The motor and signal cables of a welding robot enter through this enclosure on the back of its base, at 400 V and IP54; 400 a year. Datum is the centre of the mounting face, u across and v up. The base has M6 threads at u ±46, v ±70 for the box and at u ±46, v ±48 for earth and gland screws, and a 70 mm cable opening at v −20, behind a foam gasket.

Three connectors must face down, so that their cables hang close to the base: a motor socket (body 84 × 34 mm, four M3 on 103 × 32), a data socket (20 mm body, four M3 on 25 × 25) and an M10 air coupling. The lid opposite the base has four M5 screws at u ±96, v ±91 and carries a 170 × 90 mm circuit board inward, whose screw heads reach 11.6 mm in past the rim. Leads need 85 mm of clear depth.

The enclosure needs threads in its rim and underside, and a flat, stiff edge for the lid's gasket. Folded sheet would need inserts and sealed corners. A sand casting in A356, made on one core, has the metal where the threads are.

It measures 210 × 200 × 104 mm with walls of about 5 mm, which leaves 99 mm from floor to rim. The board's screws take 11.6 mm of that, so the leads have about 87 mm, over the 85 mm they need. The room's corners are cut off at an angle, and the metal left there takes the lid screws. Sides taper toward the base so that pattern and core draw.

The underside carries a raised pad, milled flat, on which all three connectors seat in a row 76 mm from the mounting face. The wall is about 6.4 mm there, for the M3 and M10 threads. The rim is milled too. The M6 holes in the floor are drilled in a jig.

The part in build123d (millimetres):

```python
"""Connector box, from the centre of its mounting face: x is u, y is v (up), and z runs away from the base to the lid."""

import math
from collections import namedtuple
from functools import cache
from build123d import *

X, Y, Z, ORIGIN = Vector(1, 0, 0), Vector(0, 1, 0), Vector(0, 0, 1), Vector(0, 0, 0)
PITCH = {3: 0.5, 4: 0.7, 5: 0.8, 6: 1, 8: 1.25, 10: 1.5, 12: 1.75, 16: 2, 20: 2.5}
CLEAR = {3: 3.4, 4: 4.5, 5: 5.5, 6: 6.6, 8: 9, 10: 11, 16: 17, 20: 22}
LEAD = (0.5, 45)
INLET_AT, INLET_D = Vector(0, -20), 70
BOX_W = 210
BOX_H = 200
BOX_DEEP = 104
BOX_WALL = 5
SOCKET_ROW = 76
SOCKET_WINDOW = (86, 36)
MOTOR_SOCKET_AT, AIR_AT, DATA_SOCKET_AT = ((u, SOCKET_ROW) for u in (-33, 41, 73))


def facing(at, way, x=None):
    """The plane through a point that looks along way."""
    return Plane(at, x_dir=x or (Y if abs(way.X) > 0.99 else X - way * way.X), z_dir=way)


def moved_in(corners, inset):
    """Corners (u, v) or (u, v, radius) of the outline that runs inset inside the given one, counterclockwise."""
    points = [Vector(*c[:2]) for c in corners]
    hand = math.copysign(1, sum(a.cross(b).Z for a, b in zip(points, points[1:] + points[:1])))
    moved = []
    for before, point, after, corner in zip(points[-1:] + points, points, points[1:] + points[:1], corners):
        a, b = (point - before).normalized(), (after - point).normalized()
        radius = max(corner[2] - inset * hand * math.copysign(1, a.cross(b).Z), 1) if len(corner) > 2 else 0
        point += Z.cross(a + b) * (hand * inset / (1 + a.dot(b)))
        moved.append((point.X, point.Y, radius))
    return moved[::int(hand)]


def outline(corners, plane=Plane.XY, inset=0):
    """A sketch through corners, drawn inset inside them."""
    corners = moved_in(corners, inset)
    with BuildSketch() as sketch:
        Polygon(*[(u, v) for u, v, _ in corners], align=None)
        for u, v, radius in corners:
            if radius:
                fillet(sketch.vertices().sort_by_distance((u, v))[0], radius)
    return plane * sketch.sketch.face()


def spin(profile, at=ORIGIN, way=Z, mode=Mode.ADD):
    """Revolves a profile of (radius, height) corners about the line through at."""
    plane = facing(at, way)
    revolve(outline(profile, Plane(at, x_dir=plane.x_dir, z_dir=-plane.y_dir)), Axis(at, way), mode=mode)


def rod(d, start, end, at=ORIGIN, way=Z, bore=0, mode=Mode.ADD):
    spin([(bore / 2, start), (d / 2, start), (d / 2, end), (bore / 2, end)], at, way, mode)


def drafted(corners, plane, levels, mode=Mode.ADD):
    """An outline drawn through levels of (height, inset)."""
    loft([outline(corners, plane.offset(height), inset) for height, inset in levels], ruled=True, mode=mode)


def oblong(u0, u1, v0, v1, *radius):
    return [(u0, v0, *radius), (u1, v0, *radius), (u1, v1, *radius), (u0, v1, *radius)]


Cut = namedtuple("Cut", "kind name way spots d depth more lead pitch", defaults=[LEAD, None])


def faced(name, way, spots, d, stock=6, inside=0):
    """A round face, or a ring round what stands inside it."""
    return Cut("face", name, way, spots, d, stock, inside)


def drilled(name, way, spots, d, depth):
    return Cut("drill", name, way, spots, d, depth, None)


def tapped(name, way, spots, d, depth, drill=None, pitch=None):
    return Cut("tap", name, way, spots, d, depth, drill or depth + 2 * PITCH[d], pitch=pitch or PITCH[d])


def slotted(name, way, spots, width, depth, run):
    """Round-ended slots from each spot along run."""
    return Cut("slot", name, way, spots, width, depth, run)


def cutter(cut):
    """What one feature takes away, about its spot."""
    r = cut.d / 2
    with BuildPart() as part:
        if cut.kind == "face":
            rod(cut.d, 0, cut.depth, way=cut.way, bore=cut.more)
        elif cut.kind == "bore":
            width, angle = cut.lead
            spin([(0, -cut.depth), (r, -cut.depth), (r, -width / math.tan(math.radians(angle))), (r + width, 0), (0, 0)], way=cut.way)
        elif cut.kind == "cone":
            spin([(0, -r), (r, 0), (0, 0)], way=cut.way)
        elif cut.kind == "drill":
            rod(cut.d, -cut.depth, 1, way=cut.way)
        elif cut.kind == "slot":
            with BuildSketch(facing(cut.more / 2, cut.way, cut.more.normalized())):
                SlotCenterToCenter(cut.more.length, cut.d)
            extrude(amount=-cut.depth)
        else:
            core = round(cut.d - (cut.pitch - 0.01 if cut.kind == "tap" else 0.2 if cut.d <= 13 else 0.5), 1) / 2
            spin([(0, -cut.more), (core, -cut.more), (core, -cut.depth), (r, -cut.depth), (r, 1), (0, 1)], way=cut.way)
    return part.part.solid()


def machine(cuts):
    for cut in cuts:
        tool = cutter(cut)
        add([tool.moved(Location(spot)) for spot in cut.spots], mode=Mode.SUBTRACT, clean=False)


SIDE = Plane.XZ  # for the underside: first coordinate across, second away from the base, heights down, toward -y
BOX_SCREWS, BOX_EARTHS = [Vector(u, v) for u in (-46, 46) for v in (-70, 70)], [Vector(u, v) for v in (48, -48) for u in (-46, 46)]
BOX = oblong(-BOX_W / 2, BOX_W / 2, -BOX_H / 2, BOX_H / 2, 12)
LID_SCREWS = [Vector(i * (BOX_W / 2 - 9), j * (BOX_H / 2 - 9)) for i in (1, -1) for j in (1, -1)]
MOTOR_SOCKET_SCREWS = [Vector(*MOTOR_SOCKET_AT) + Vector(i * 51.5, j * 16) for i in (1, -1) for j in (1, -1)]  # size 16B bulkhead housing
DATA_SOCKET_SCREWS = [Vector(*DATA_SOCKET_AT) + Vector(i * 12.5, j * 12.5) for i in (1, -1) for j in (1, -1)]  # M23 flange socket
BOX_JIG = [drilled("screws", -Z, BOX_SCREWS + BOX_EARTHS, CLEAR[6], BOX_WALL + 2)]
SOCKET_PAD = SIDE.offset(BOX_H / 2 + 0.5)
WINDOW_AT, WINDOW_SIDES = SOCKET_PAD.from_local_coords(MOTOR_SOCKET_AT), (X * (SOCKET_WINDOW[0] - 6.4), Z * (SOCKET_WINDOW[1] - 6.4))
BOX_CUTS = [
    faced("rim", Z, [Z * BOX_DEEP], 300),
    tapped("lid screws", Z, [p + Z * BOX_DEEP for p in LID_SCREWS], 5, 12),
    faced("socket pad", -Y, [SOCKET_PAD.from_local_coords((0, SOCKET_ROW))], 200),
    *(slotted("socket window", -Y, [WINDOW_AT + (across * side - run) / 2 for side in (1, -1)], 6.4, 8, run) for run, across in (WINDOW_SIDES, WINDOW_SIDES[::-1])),
    drilled("data socket", -Y, [SOCKET_PAD.from_local_coords(DATA_SOCKET_AT)], 22, 12),
    tapped("air coupling", -Y, [SOCKET_PAD.from_local_coords(AIR_AT)], 10, 10),
    tapped("socket screws", -Y, [SOCKET_PAD.from_local_coords(p) for p in MOTOR_SOCKET_SCREWS + DATA_SOCKET_SCREWS], 3, 12, 15)]


@cache
def box_skin():
    with BuildPart() as part:
        drafted(BOX, Plane.XY, [(0, 3), (BOX_DEEP + 2, 0)])
        fillet(part.edges().group_by(Axis.Z)[0], 4)
        drafted(oblong(12 - BOX_W / 2, BOX_W / 2 - 12, -BOX_H / 2 - 3.2, 10 - BOX_H / 2, 3), Plane.XY, [(SOCKET_ROW - 24, 1.1), (BOX_DEEP + 2, 0)])
    return part.part


@cache
def box_rooms():
    u, v, cut = BOX_W / 2 - BOX_WALL, BOX_H / 2 - BOX_WALL, 17
    room = [(u - cut, v), (cut - u, v), (-u, v - cut), (-u, cut - v), (cut - u, -v), (u - cut, -v), (u, cut - v), (u, v - cut)]
    with BuildPart() as part:
        drafted([(*p, 8) for p in room], Plane.XY, [(BOX_WALL, 3), (BOX_DEEP + 4, 0)])
        fillet(part.edges().group_by(Axis.Z)[0], 3)
        rod(INLET_D, -1, BOX_WALL + 1, INLET_AT)
        with BuildSketch(facing(WINDOW_AT, -Y)):
            RectangleRounded(SOCKET_WINDOW[0] - 6, SOCKET_WINDOW[1] - 6, 3)
        extrude(amount=12, both=True)
    return [part.part]


skin = box_skin()
rooms = box_rooms()
cuts = BOX_JIG + BOX_CUTS

with BuildPart() as part:
    add(skin, clean=False)
    for room in rooms:
        add(room, mode=Mode.SUBTRACT, clean=False)
    machine(cuts)

result = part.part
```
